A rubber-cushioned coupling joins a V10 engine to a gearbox. This part is its driving half, on the flywheel. Distances run from the flywheel's seat, along the crank axis.

- Flywheel: locating recess 263.5 mm in diameter; six M10 threads on a 244.5 mm circle.
- Sixteen rubber rollers, 21 to 23 mm in diameter and 42 mm long, stand on a 160 mm circle. The part must push every second gap between them.
- The driven half has eight 12 mm vanes reaching 88 mm radius, a core of 70 mm radius, and a disc that begins at 42 mm.
- Torque 432 N m at 2,333 rpm; allow three times that in firing pulses.
- The halves slide together endwise, unseen.
- Dry housing, warm from the engine.
- 1,500 a year.

Eight inward vanes and a locating flange make an awkward shape to cut from solid but an easy one to cast. The ring is sand-cast iron with 1.5° draft, turned on both sides and drilled in a jig.

The flange is turned to 263.45 mm, 0.05 under the recess, and is 11 mm thick at the bolts. A turned land outside 216 mm diameter gives the bolt heads a flat seat. Six M10 bolts at about 25 kN each hold 6 × 25 × 0.15 × 0.122 = 2.7 kN m by friction, twice the 1.3 kN m peak.

The vanes are 12 mm wide at their thinnest and reach in to 72 mm radius, 2 mm from the driven core. At peak each takes 2 kN, 11 mm from its root: about 23 MPa. The wall's bore is 182 mm, which leaves 3 mm over the driven vanes. The ring is 40 mm long and stops 2 mm short of the driven disc.

CAD program (FreeCAD, mm):

```python
"""Coupling ring. z runs along the crank axis toward the gearbox; the flywheel's seat is at z = -62."""

import math

import FreeCAD as App
import Part
from FreeCAD import Vector

WHEEL_Z, WHEEL_PILOT, WHEEL_PCD = -62, 263.5, 244.5  # SAE 8 flywheel
DRAFT = 1.5
STAR_ZS = (-73, -20, -10)
VANES = 8
VANE_W = 12
RING_ID = 182
RING_OD = 202
RING_SEAT = 216
RING_FLANGE = 11
ROLLER_R = 80

ORIGIN, Z_AXIS = Vector(0, 0, 0), Vector(0, 0, 1)


def drafted(height):
    """How far the draft moves a cast wall over a height."""
    return height * math.tan(math.radians(DRAFT))


def vanes(z, r0, r1):
    vane = Part.makeBox(r1 - r0, VANE_W, 1, Vector(r0, -VANE_W / 2, z - 1))
    return [vane.rotated(ORIGIN, Z_AXIS, i * 360 / VANES) for i in range(VANES)]


def ring_room(top, bottom):
    """The cast room between the vanes, whose draft narrows it from top to bottom."""
    room = Part.makeCylinder(RING_ID / 2, 1, Vector(0, 0, top - 1))
    room = room.cut(vanes(top, ROLLER_R - 8, RING_ID))
    room = room.makeFillet(3, [e for e in room.Edges if e.BoundBox.ZLength > 0.5])
    mouth = max(room.Faces, key=lambda f: f.CenterOfMass.z)
    floor = mouth.makeOffset2D(-drafted(top - bottom), join=2).Wires[0]
    floor = floor.translated(Vector(0, 0, bottom - top))
    room = Part.makeLoft([mouth.OuterWire, floor], True, True)
    return room.rotated(ORIGIN, Z_AXIS, 180 / VANES)


top, flange = STAR_ZS[1] - 2, WHEEL_Z + RING_FLANGE + 2
pilot_r = (WHEEL_PILOT - 0.05) / 2

# flange, seat and drafted ring
profile = Part.makePolygon(
    [
        Vector(0, 0, WHEEL_Z),
        Vector(pilot_r, 0, WHEEL_Z),
        Vector(pilot_r, 0, WHEEL_Z + RING_FLANGE),
        Vector(RING_SEAT / 2, 0, WHEEL_Z + RING_FLANGE),
        Vector(RING_SEAT / 2, 0, flange),
        Vector(RING_OD / 2, 0, flange),
        Vector(RING_OD / 2 - drafted(top - flange), 0, top),
        Vector(0, 0, top),
        Vector(0, 0, WHEEL_Z),
    ]
)
ring = Part.Face(profile).revolve(ORIGIN, Z_AXIS, 360)

# root of the ring on the flange
root = [
    e
    for e in ring.Edges
    if isinstance(e.Curve, Part.Circle) and abs(e.Curve.Radius - RING_OD / 2) < 0.01
]
ring = ring.makeFillet(3, root)

ring = ring.cut(ring_room(top, WHEEL_Z - 4))

wheel_hole = Part.makeCylinder(11 / 2, -WHEEL_Z, Vector(WHEEL_PCD / 2, 0, WHEEL_Z))
wheel_holes = [wheel_hole.rotated(ORIGIN, Z_AXIS, i * 360 / 6) for i in range(6)]

result = ring.cut(wheel_holes)
Part.show(result)
```
